- White outer face for the thighs and shins of a show robot. It carries no load but gets knocked in falls.
- It lies on a flat metal plate. Datum: the plate's knee pivot, with the other pivot at 105 mm.
- Two M2 threads in the plate are free for it, 3 mm ahead of the pivot line, at 26 and 66 mm.
- Two structural screws, with heads 4 mm across and 1.6 mm high, stand on the plate 17.5 mm ahead, at 33 and 59 mm. They must stay tight on metal.
- Pivot hardware fills a 9 mm radius round both pivots.
- The plate's front edge is 26 mm ahead from 20 to 68 mm, and slants back from there to 10 mm ahead at 5 and 93 mm. Its rear edge is 10 mm behind.
- On shins the same cover is fitted turned end for end about the 46 mm point.
- Eight a year, with no tooling.

Acetal sheet is white right through, so a scratch doesn't show as it would in paint, and it gives under a knock. It also creeps under a screw head. The structural screws therefore pass through 4.6 mm holes and bear on the plate, and the cover hangs on two M2 screws of its own.

At 1.5 mm thick it brings the outside almost level with the 1.6 mm heads. It is laser cut, 34 × 62 mm with 10 mm corners, and its front edge lies 2 mm behind the plate's where that runs straight. Where the plate slants back, one front corner of the cover overhangs it: by 2.1 mm at the far end on a thigh, and by 1.8 mm at the knee end on a shin. The corner carries nothing and gives under a knock, so it stays.

Both pairs of holes are centred on 46 mm, so the cover fits when turned. It runs from 20 to 82 mm on a thigh and from 10 to 72 mm on a shin, where it still clears the pivot hardware by 1 mm.

CAD program (CadQuery, mm):

```python
"""Leg side cover."""

import cadquery as cq

THIN = 1.5
M2_CLEAR = 2.4
HEAD_PASS = 4.6  # lets the head of an M2 screw through a cover
LEG_FRONT = 26  # the plate's front edge, ahead of the pivots; ahead is -x
LINK_SCREW = 8.5
SIDE_W = 34
SIDE_BACK = 2
LEG_SIDE = (20, 82)
LEG_SCREWS, LEG_SIDE_SCREWS = (33, 59), [(-3, 26), (-3, 66)]  # both pairs have one middle, so that the side cover, turned end for end, fits the shin

front = LEG_FRONT
span = LEG_SIDE
heads = LEG_SCREWS
screws = LEG_SIDE_SCREWS

cover = (
    cq.Workplane("XY")
    .center(SIDE_BACK - front + SIDE_W / 2, sum(span) / 2)
    .rect(SIDE_W, span[1] - span[0])
    .extrude(THIN)
    .edges("|Z")
    .fillet(10)
    .faces(">Z")
    .workplane(origin=(0, 0, 0))
    .pushPoints([(LINK_SCREW - front, y) for y in heads])
    .hole(HEAD_PASS)
    .faces(">Z")
    .workplane(origin=(0, 0, 0))
    .pushPoints(screws)
    .hole(M2_CLEAR)
)

result = cover
```
